- Braces a stop cam on a hoop that turns loosely round a robot's base. One piece stands on each side of the cam, turned over.
- Hoop: outside radius 189 mm, 8 mm thick, 25 mm high, with 1 mm of play all round the base.
- Cam: flat sides, 10 mm from its middle plane.
- In a crash, 28.5 kN pushes the cam at a point 41 mm higher than the buffer that resists it. The couple tilts the cam along the hoop; half goes to each side.
- A finger sweeps past outside radius 208. A rotor turns 1 mm above the hoop, and the buffers lie 3 mm below it.
- 80 a year.

The tilt is 28.5×0.041 = 1.17 kN m, so each side carries 0.585 kN m. The bare hoop has a section modulus of 8×25²/6 = 833 mm³ and would see 700 MPa beside the cam.

Here the piece stands 15 mm out from the hoop. Together they give 23×25²/6 ≈ 2,400 mm³ and about 245 MPa, which even S355 would carry.

It then thins along the hoop to 4 mm at 22° from the cam, so the stiffness fades out and the load does not gather at one step.

Past 22° the hoop is bare again, and much of the tilt can still be there: up to 0.585×cos 22° = 0.54 kN m, or 650 MPa. In S355, which yields at 355 MPa, a crash could bend it there. Just before that, at the thin end of this piece, the two together give 12×25²/6 = 1,250 mm³ and would see about 430 MPa, which is too much for S355 as well. So both braces are of S690, which yields at 690 MPa, and the hoop's designer is asked for S690 too, with no change of size. In the bare hoop that leaves 6% to spare. The seams need preheat, and filler as strong as the plate.

The plate is 25 mm thick, flush with both edges of the hoop, because there is next to no room above or below. Its outer edge stays within about radius 204, and the finger passes with nearly 4 mm to spare, or nearly 3 mm when the hoop stands off centre by its play. It is cut by laser, welded, then blackened.

With square edges, a weld would either hold only a thin skin or stand proud into the rotor's 1 mm. So the end against the cam is bevelled 8 mm deep at top and bottom, and the edge along the hoop 3 mm deep. The cam's top edge lies 1 mm below the plate's, so the upper seam holds the cam over 7 mm. With the hoop, these two seams give about 2,070 mm³ and 280 MPa, which even S355 would carry. The seams are ground flush before the blackening.

The model, in FreeCAD:

```python
"""Stop gusset, of steel S690."""

import math
import FreeCAD as App
import Part
from FreeCAD import Vector


def polar(r, degrees):
    return r * math.cos(math.radians(degrees)), r * math.sin(math.radians(degrees))


BAND_R = 180
BAND_T = 8
FINGER_X = (128, 208, 228)
CAM_T = 20
BAND_GAP, BAND_W = 1, 25
BAND_OUT = BAND_R + BAND_GAP + BAND_T
CAM_GUSSET = [(BAND_R - 20, CAM_T / 2), (FINGER_X[1] - 4, CAM_T / 2), (*polar(FINGER_X[1] - 4, 9), 60), polar(BAND_OUT + 4, 22), polar(BAND_R, 22)]

CAM_BEVEL, BAND_BEVEL = 8, 3  # depth of the seams against the cam and along the hoop, at top and bottom


def bevel(edge, deep, z, up):
    """Corners of what a bevel of 45 degrees takes off an edge, and 1 mm beyond it."""
    return [(edge - 1, z - up), (edge + deep + 1, z - up), (edge - 1, z + up * (deep + 1))]


corners = [Vector(p[0], p[1], 0) for p in CAM_GUSSET]
blank = Part.Face(Part.makePolygon(corners + corners[:1])).extrude(Vector(0, 0, BAND_W))

# the rounded corner
x, y, radius = CAM_GUSSET[2]
middle = Vector(x, y, BAND_W / 2)
blank = blank.makeFillet(radius, [e for e in blank.Edges if e.CenterOfMass.distanceToPoint(middle) < 0.01])

blank = blank.cut(Part.makeCylinder(BAND_OUT, BAND_W + 2, Vector(0, 0, -1)))

gusset = blank
for z, up in ((0, 1), (BAND_W, -1)):
    # against the cam
    points = [Vector(BAND_R, v, w) for v, w in bevel(CAM_T / 2, CAM_BEVEL, z, up)]
    seam = Part.Face(Part.makePolygon(points + points[:1])).extrude(Vector(FINGER_X[1] - BAND_R, 0, 0))
    gusset = gusset.cut(seam)

    # along the hoop
    (_, low), (wide, _), (narrow, high) = bevel(BAND_OUT, BAND_BEVEL, z, up)
    gusset = gusset.cut(Part.makeCone(wide, narrow, abs(high - low), Vector(0, 0, low), Vector(0, 0, up)))

result = gusset.removeSplitter()
Part.show(result)
```
